- A robot's floor track comes in two halves. This part joins their beams on one outer side, and must bring them back into the same line after transport.
- Datum: the joint between the halves, at mid-height of the pads.
- Each beam has a flat steel pad 150 mm long, 123 mm high and 20 mm thick, its middle 80 mm from the joint. Each pad has two M16 threads at mid-height, 40 mm either side of its middle.
- Room: 215 mm to either side of the joint. A guard's edge passes 1 mm above the pads.
- Load: a guide block's 18 kN midway between feet 550 mm apart, which bends the joint with 2.5 kN m.
- 200 a year, for an indoor hall.

Screws alone would let the halves settle anew each time, because their holes need clearance. So the plate has four 17.5 mm holes for M16 and four 12 mm dowel holes, two over each pad. The dowel holes are reamed through plate and pad together, once the halves are lined up at the works. That makes each plate fit only its own side of its own bed, and only one way round. Its outline doesn't show this: unmarked, it could be swapped or turned after transport, and its dowels would then jam or pull the beams out of line. So before the halves are parted, one end of its outer face and the beam beside it are stamped alike, upright, with the bed's number and the side. On site, the plate goes back with the two marks side by side.

The dowels stand 76 mm apart, one above and one below the screws' line. That gives them a good lever against bending, and leaves 17.5 mm of metal to the plate's edge.

The plate covers both pads: 320 by 123 mm. At 15 mm thick, the joint line sees 2.5 × 10⁶ / (15 × 123² / 6) = 66 MPa, so S235 is enough.

It is cut from plate, with 5 mm corners. Edges are broken by 0.3 mm, since fitters handle it.

The model, in FreeCAD:

```python
"""Fishplate, laid flat: x runs along the beams from the joint, y is height from the pads' middle, and z = 0 lies on the pads' outer faces."""

import FreeCAD as App
import Part
from FreeCAD import Vector

SIDES = (-1, 1)
CLEARANCE = {3: 3.4, 4: 4.5, 5: 5.5, 6: 6.6, 8: 9, 10: 11, 12: 13.5, 16: 17.5, 20: 22, 24: 26}  # ISO 273, medium

SHEET_BREAK = 0.3
SPLICE_Z, SPLICE_LONG, SPLICE_T = (100, 223), 160, (20, 15)
SPLICE_SCREWS = (-40, 40)
FISHPLATE_HOLES = [Vector(side * SPLICE_LONG / 2 + x, 0, 0) for side in SIDES for x in SPLICE_SCREWS]
SPLICE_PIN, SPLICE_PINS = (12, 32), (-38, 38)  # ISO 8734; reamed through plate and pad once the halves are lined up at the works, where plate and beam are then stamped alike
FISHPLATE_PIN_HOLES = [Vector(side * SPLICE_LONG / 2, z, 0) for side in SIDES for z in SPLICE_PINS]


def plate(wide, long, r, thick):
    """A flat piece on z = 0."""
    flat = Part.makeBox(wide, long, thick, Vector(-wide / 2, -long / 2, 0))
    corners = [e for e in flat.Edges if abs(e.CenterOfMass.z - thick / 2) < 0.01]
    return flat.makeFillet(r, corners)


def drill(shape, at, d, depth):
    """Cuts a hole pattern."""
    return shape.cut([Part.makeCylinder(d / 2, depth, p) for p in at])


def fishplate_blank():
    blank = plate(2 * SPLICE_LONG, SPLICE_Z[1] - SPLICE_Z[0], 5, SPLICE_T[1])
    blank = drill(blank, FISHPLATE_HOLES, CLEARANCE[16], SPLICE_T[1])
    return drill(blank, FISHPLATE_PIN_HOLES, SPLICE_PIN[0], SPLICE_T[1])


blank = fishplate_blank()
thick = SPLICE_T[1]

# every edge of the two flat faces, holes included
cuts = [e for e in blank.Edges if abs(e.CenterOfMass.z - thick / 2) > thick / 2 - 0.01]

result = blank.makeChamfer(SHEET_BREAK, cuts)
Part.show(result)
```
